A turntable's vertical shaft needs a steady bearing near its lower end, and the encoder's fixed parts need a deck just below it. One part does both. Take heights from the floor.

The stand above offers a Ø360 bore and a face at 198, with eight M10 threads on Ø390, the first 22.5° from the x axis; its foot is Ø424. Two bearings, Ø165 outside, sit from 202 to 246 and must be free to slide endwise. The motor's clamp screws end at 268.

The deck faces down at 176. Seen from below, with x to the right and y up, it takes six M4 at (±122, ±26) and (±26, 122), four M3 at (±35, −122 ± 11), an M4 earth screw at radius 150, 45°, and an M16 × 1.5 motor connector at (−100, −110). A turning oil cup, Ø176, rises 12 mm above the deck.

Radial load is 3 kN. Build rate: 20 a year, indoors.

The carrier sets the lower bearings on the axis of the stand's bore, so its pilot and bearing bore are ground about one centre. Grey iron, sand cast and stress relieved first, holds that relation and gives a broad hub and flange without turning a large blank to chips.

The Ø416 flange is 22 mm thick outside a 5 mm pilot. The pilot is 0.005 mm smaller than its bore, because it sets the axis. The Ø210 hub rises to 248 and leaves 22.5 mm of wall round the bearings. Their mean pressure is only 3,000 / (165 × 44) = 0.4 MPa, so stiffness matters more than strength.

The Ø165 bore has no shoulder, so the bearings can slide. Below them a relief of Ø178, 22 mm deep, clears the turning oil cup by 1 mm all round. The underside is machined flat as the encoder deck, with blind threads for the brackets and board.

The part in build123d (millimetres):

```python
"""Bearing carrier."""

import math
from dataclasses import dataclass
from build123d import *

PITCH = {3: 0.5, 4: 0.7, 5: 0.8, 6: 1, 8: 1.25, 10: 1.5, 12: 1.75, 16: 2, 20: 2.5}  # ISO 261 coarse
CLEAR = {3: 3.4, 4: 4.5, 5: 5.5, 6: 6.6, 8: 9, 10: 11, 12: 13.5, 16: 18, 20: 22}  # ISO 273
COUNTERBORE = {4: 8, 5: 10, 6: 11, 8: 15, 10: 18, 12: 20}  # DIN 974
DRILL_POINT = 140
EDGE = 0.5
SLOT_TRAVEL = 2
AXIS_FIT = 0.005  # pilots that set an axis are ground to suit their measured bores, and go into the warmed casting
STOCK = 4
CORE_ROUND = 6


@dataclass
class Holes:
    """Like holes that go into a face. depth: of the full diameter or the thread; seat: a counterbore's diameter and depth."""
    face: Plane
    at: list
    d: float
    depth: float
    kind: str = "drill"
    through: bool = True
    seat: tuple = None
    sink: float = 0
    pitch: float = 0
    run_out: float = 0

    @property
    def drill(self):
        return round(self.d - {"drill": 0, "ream": 0.2, "tap": self.pitch}[self.kind], 1)

    @property
    def drilled(self):
        return self.depth + (0 if self.through else self.run_out)

    @property
    def places(self):
        """Where the screws' heads bear."""
        return [self.face.location * Pos(x, y, -self.seat[1] if self.seat else 0) for x, y in self.at]


def tapped(face, at, m, depth, through=False, pitch=0):
    return Holes(face, at, m, depth, "tap", through, pitch=pitch or PITCH[m], run_out=3 * (pitch or PITCH[m]))


def bolted(face, at, m, depth, sunk=0):
    return Holes(face, at, CLEAR[m], depth, seat=(COUNTERBORE[m], sunk) if sunk else None)


def above(z):
    return Plane.XY.offset(z)


def below(z):
    return Plane((0, 0, z), (1, 0, 0), (0, 0, -1))


def polar(r, angle):
    return r * math.cos(math.radians(angle)), r * math.sin(math.radians(angle))


def circle(d, count, start=0):
    return [polar(d / 2, start + 360 * k / count) for k in range(count)]


def corners(x, y):
    return [(x, y), (-x, y), (-x, -y), (x, -y)]


BARREL_Z = 198
BARREL_BORE = 360
CARRIER_EARTH = (150, 45)
FITTING_R, FITTING_SCREWS = 122, [(0, -26), (0, 26)]
BOARD_HOLES = corners(35, 11)
MOTOR_PLUG_D = 16
MOTOR_PLUG_PITCH = 1.5
LOWER_BEARING = (120, 165, 22)
LOWER_Z = 202
LOWER_TOP = LOWER_Z + 2 * LOWER_BEARING[2]
CARRIER_Z, CARRIER_D, CARRIER_SPIGOT, CARRIER_HUB_D, CARRIER_RELIEF_D = 176, 416, 5, 210, 178
CARRIER_TOP, CARRIER_SCREWS, CARRIER_PLUG = LOWER_TOP + 2, circle(390, 8, 22.5), (-100, -110)
CARRIER_PILOT_D, OUTER_DECK = BARREL_BORE - AXIS_FIT, below(CARRIER_Z)
FAR = 2000


def cutter(section):
    return Solid.revolve(Face(Wire.make_polygon([(r, 0, z) for r, z in section])), 360, Axis.Z)


def slot_cutter(h):
    with BuildPart() as tool:
        for wide, depth, taper in ((h.d, h.depth, 0), (h.d + 2 * EDGE, 2 * EDGE, 45)):
            with BuildSketch(below(0)):
                SlotCenterToCenter(SLOT_TRAVEL, wide)
            extrude(amount=depth, taper=taper)
    return tool.part.moved(h.face.location)


def cut(*patterns):
    """Drills, taps, reams, sinks and slots the holes in the part that is being built."""
    tools = [slot_cutter(h) for h in patterns if h.kind == "slot"]
    for h in (h for h in patterns if h.kind != "slot"):
        r, mouth = h.d / 2, [(h.d / 2, 0)]
        if h.seat:
            mouth = [(h.seat[0] / 2, 0), (h.seat[0] / 2, -h.seat[1]), (r, -h.seat[1])]
        if h.sink:
            mouth = [(h.sink / 2, 0), (r, r - h.sink / 2)]
        if h.through:
            end = [(r, -h.depth - 1), (0, -h.depth - 1)]
        else:
            point = h.drill / 2 / math.tan(math.radians(DRILL_POINT / 2))
            end = [(r, -h.depth), (h.drill / 2, -h.depth), (h.drill / 2, -h.drilled), (0, -h.drilled - point)]
        tool = cutter([(0, 1), (mouth[0][0], 1), *dict.fromkeys(mouth[not h.sink:] + end)])
        tools += [tool.moved(h.face.location * Pos(x, y)) for x, y in h.at]
    if tools:
        add(tools, mode=Mode.SUBTRACT)


def seat(face, d, depth, lead_in=EDGE):
    """A flat-bottomed bore with its lead-in."""
    section = dict.fromkeys([(0, 0), (d / 2 + lead_in, 0), (d / 2, -lead_in), (d / 2, -depth), (0, -depth)])
    add(cutter(section).moved(face.location), mode=Mode.SUBTRACT)


def discs(plane, d, at=((0, 0),), bore=0):
    with BuildSketch(plane) as sketch:
        with Locations(*at):
            Circle(d / 2)
            if bore:
                Circle(bore / 2, mode=Mode.SUBTRACT)
    return sketch.sketch


def deck_holes(face, depth, through):
    """Two read head brackets at the sides, the slip ring arm toward the face's +y, the junction board toward its -y."""
    sides = [(side * FITTING_R, y) for side in (1, -1) for _, y in FITTING_SCREWS]
    return [tapped(face, sides + [(y, FITTING_R) for _, y in FITTING_SCREWS], 4, depth, through),
            tapped(face, [(x, y - FITTING_R) for x, y in BOARD_HOLES], 3, depth, through)]


CARRIER_TOOLING_HOLES = Holes(OUTER_DECK, circle(320, 4), CLEAR[6], BARREL_Z + CARRIER_SPIGOT - CARRIER_Z, seat=(COUNTERBORE[10], 7))
CARRIER_HOLES = [bolted(OUTER_DECK, CARRIER_SCREWS, 10, BARREL_Z - CARRIER_Z), *deck_holes(OUTER_DECK, 12, False), tapped(OUTER_DECK, [polar(*CARRIER_EARTH)], 4, 12),
                 tapped(OUTER_DECK, [CARRIER_PLUG], MOTOR_PLUG_D, BARREL_Z + CARRIER_SPIGOT - CARRIER_Z, True, MOTOR_PLUG_PITCH)]


def carrier_blank():
    sole, web, top = CARRIER_Z - STOCK, BARREL_Z + CARRIER_SPIGOT, CARRIER_TOP + STOCK
    bore = LOWER_BEARING[1] / 2 - STOCK
    with BuildPart() as blank:
        with BuildSketch(Plane.XZ) as section:
            Polygon((CARRIER_D / 2, sole), (CARRIER_D / 2 - 1, web), (CARRIER_HUB_D / 2 + 2, web), (CARRIER_HUB_D / 2, top), (bore, top), (bore - 2, sole), align=None)
            fillet(section.vertices().sort_by_distance((CARRIER_HUB_D / 2, web))[0], CORE_ROUND)
        revolve(axis=Axis.Z)
    return blank.part


with BuildPart() as carrier:
    add(carrier_blank())
    extrude(discs(above(CARRIER_Z), FAR), CARRIER_TOP - CARRIER_Z, mode=Mode.INTERSECT)
    extrude(discs(above(BARREL_Z), FAR, bore=CARRIER_PILOT_D), 2 * CARRIER_SPIGOT, mode=Mode.SUBTRACT)
    rim = carrier.edges().filter_by(GeomType.CIRCLE).filter_by_position(Axis.Z, BARREL_Z + 1, FAR).sort_by(SortBy.RADIUS)[-1]
    chamfer(rim, EDGE)
    seat(above(CARRIER_TOP), LOWER_BEARING[1], CARRIER_TOP - CARRIER_Z)
    seat(OUTER_DECK, CARRIER_RELIEF_D, BARREL_Z - CARRIER_Z)
    cut(CARRIER_TOOLING_HOLES, *CARRIER_HOLES)

result = carrier.part
```
